- Holds a small device on an upright truss tube: an emergency stop box, or a pressure regulator.
- Datum: the device's centre, on the tube's middle line. The stop box is 68 mm square, the regulator 52 mm wide and 66 mm high.
- Both take two M4 screws, one 20 mm right and 27 mm up, the other 20 mm left and 27 mm down.
- The tube is 50.8 mm in diameter. An M6 U-bolt with a saddle grips it 54 mm above the datum. Its legs are 56.8 mm apart, and the saddle's flat face is 2 mm in front of the tube.
- Someone strikes the stop button with 100 N.
- Fifteen a year, for use in rain and spray.

A blow of 100 N on the button acts 54 mm below the U-bolt and bends the plate by 5.4 N m. At 78 mm wide and 3.04 mm thick, 6061-T6 sees 54 MPa across the U-bolt's holes and gives by less than half a millimetre. One U-bolt is therefore enough, and the device can be moved along the tube or taken off with two nuts.

The width follows from the U-bolt: its holes are 56.8 mm apart, and 7.3 mm of plate remains outside each. It also backs the whole stop box, with 5 mm to spare on either side.

Since both devices share the same two screw points, a single pattern of 4.5 mm holes serves them. The plate is flat, with rounded corners, and every hole is cut by the laser along with the outline, so nothing is left to drill or bend.

The model, in build123d:

```python
"""Tube mount."""

from build123d import *

PANEL = 3.04
CHORD_D = 50.8
CHORD_R = CHORD_D / 2
U_BOLT_D = 6
U_BOLT_X = CHORD_R + U_BOLT_D / 2
STRAP_W = 25.4
STATION_FIX = (20, 27)
MOUNT_W, MOUNT_BOLT = 78, 54
CLEAR = {3: 3.4, 4: 4.5, 5: 5.5, 6: 6.6, 8: 9, 10: 11}
STATION_HOLES = [STATION_FIX, (-STATION_FIX[0], -STATION_FIX[1])]

with BuildPart() as mount:
    with BuildSketch():
        with Locations((0, -MOUNT_W / 2)):
            RectangleRounded(MOUNT_W, MOUNT_BOLT + (MOUNT_W + STRAP_W) / 2, 5, align=(Align.CENTER, Align.MIN))
        with Locations((-U_BOLT_X, MOUNT_BOLT), (U_BOLT_X, MOUNT_BOLT)):
            Circle(CLEAR[6] / 2, mode=Mode.SUBTRACT)
        with Locations(*STATION_HOLES):
            Circle(CLEAR[4] / 2, mode=Mode.SUBTRACT)
    extrude(amount=PANEL)

result = mount.part
```
